Please design the outer body of a vacuum adapter, 500 a year. It stands in a flask's neck and encloses the gas space. Heights are from its lower end, on a vertical axis.

- Flask: 24/40 ground socket, 20 mm across at height 0, 24 mm at 40.
- Inner tube: 10 mm outside, lowered from above. Its conical ring is 13.2 mm across at 65.8 and 14.4 mm at 68.2, and closes the top gas-tight.
- Hose connector: horizontal axis at 54. Its end face, 10 mm outside and 6 mm bore, meets the body 13.5 mm from the main axis, gas-tight.

Both neighbours are borosilicate glass 3.3. The body sees full vacuum, solvents, bleach and −80 to 200 °C, and users must see into it above the ground joint. A mishap puts 30 N downward on the connector, 22 mm beyond its joint.

Its neighbours are borosilicate glass 3.3, so the same clear glass lets both be fused to it. At 500 a year it is tooled from tube on a glass lathe, annealed, and its cone ground.

The shank is 22 mm outside with a 1.8 mm wall. Vacuum causes only 0.1 × 11 / 1.8 = 0.6 MPa of hoop compression. Being narrower than the cone, the shank lets the grinding wheel run clear. The bore widens from 16.4 to 18.4 mm up the cone, leaving ample room round the 10 mm tube.

A 40° dome ends in an open conical mouth that matches the ring, so the seam can be fused from outside.

The side port is a blown lip that flares into the shank with a 3 mm blend. It brings the joint 2.5 mm out from the shank. The mishap gives 30 × 22 / 85.5 mm³ = 7.7 MPa at the lip's end, acceptable briefly but not as a lasting load.

CAD program (CadQuery, mm):

```python
"""Body."""

from math import cos, radians, tan
import cadquery as cq

POLISH = 0.4  # radius of a fire-polished edge
SEAL_R = 1.5
BLEND_R = 3
STEP = 1  # how far the cut for the inside runs out below the lower end
CONE_D, CONE_L, CONE_TAPER, CONE_CHAMFER = 24, 40, 0.1, 0.7
CONE_BORE = 16.4  # at the small end
SHANK_D, WALL, SHOULDER_H = 22, 1.8, 1.5
DOME_Z, DOME_R, DOME_SLOPE = 65, 6, 40
SEAT_D, RING_D = 13.2, 14.4  # the seat's lower and upper edge
PORT_Z, PORT_L = 54, 13.5
PORT_DS, PORT_BORES = (13.5, 10), (9, 6)  # inside the shank, at the lip


def cone_r(z):
    return (CONE_D - (CONE_L - z) * CONE_TAPER) / 2


def dome_z(r, depth=0):
    """Height of the dome at radius r, so deep under its outside."""
    slope = radians(DOME_SLOPE)
    return DOME_Z + (SHANK_D / 2 - r) * tan(slope) - depth / cos(slope)


ROOF_Z = dome_z(RING_D / 2, WALL)  # top of the gas space
SEAT = [(SEAT_D / 2, ROOF_Z), (RING_D / 2, dome_z(RING_D / 2))]


def body_outside(stock=0):
    """Cone with its grinding stock, shoulder, shank, and the dome up to its mouth."""
    return [
        (cone_r(CONE_CHAMFER) - CONE_CHAMFER, 0),
        (cone_r(CONE_CHAMFER) + stock, CONE_CHAMFER + stock),
        (CONE_D / 2 + stock, CONE_L - stock),
        (SHANK_D / 2, CONE_L + SHOULDER_H, BLEND_R),
        (SHANK_D / 2, DOME_Z, DOME_R),
        SEAT[-1],
    ]


def body_inside():
    """The polished mouth, the gas space, and the seat for the drip tube's ring."""
    r = SHANK_D / 2 - WALL
    return [
        (CONE_BORE / 2 + 2 * POLISH, -STEP),
        (CONE_BORE / 2 + 2 * POLISH, 0),
        (CONE_BORE / 2, 0, POLISH),
        (r, CONE_L),
        (r, dome_z(r, WALL), DOME_R - WALL),
        (RING_D / 2, ROOF_Z, SEAL_R),
        *SEAT,
    ]


def port(sizes):
    """The flared lip that is blown out of the shank for the barb."""
    return [(sizes[0] / 2, SHANK_D / 2 - 2 * WALL), (sizes[1] / 2, PORT_L)]


def section(profile):
    """The face between a profile and its axis."""
    start = (0, profile[0][1])
    sketch = cq.Sketch().polygon([start, *[p[:2] for p in profile], (0, profile[-1][1]), start])
    for r, z, radius in (p for p in profile if len(p) == 3):
        corner = cq.selectors.NearestToPointSelector((r, z, 0))
        sketch = sketch.vertices(corner).fillet(radius).reset()
    return sketch


def revolved(profile, plane="XZ"):
    """The solid of a profile turned about the plane's y axis."""
    return cq.Workplane(plane).placeSketch(section(profile)).revolve(360, (0, 0, 0), (0, 1, 0))


port_plane = cq.Plane(origin=(0, 0, PORT_Z), xDir=(0, 0, 1), normal=(0, 1, 0))

# the port blends into the shank along the only free-form edges
body = revolved(body_outside()).union(revolved(port(PORT_DS), port_plane))
body = body.edges("%BSPLINE").fillet(BLEND_R)

body = body.cut(revolved(body_inside())).cut(revolved(port(PORT_BORES), port_plane))

# edge where the port's bore opens into the gas space
reach = PORT_DS[0] / 2
bore_edge = cq.selectors.BoxSelector(
    (0, -reach, PORT_Z - reach), (SHANK_D / 2, reach, PORT_Z + reach), boundingbox=True
)
body = body.edges(bore_edge).fillet(SEAL_R)

result = body
```
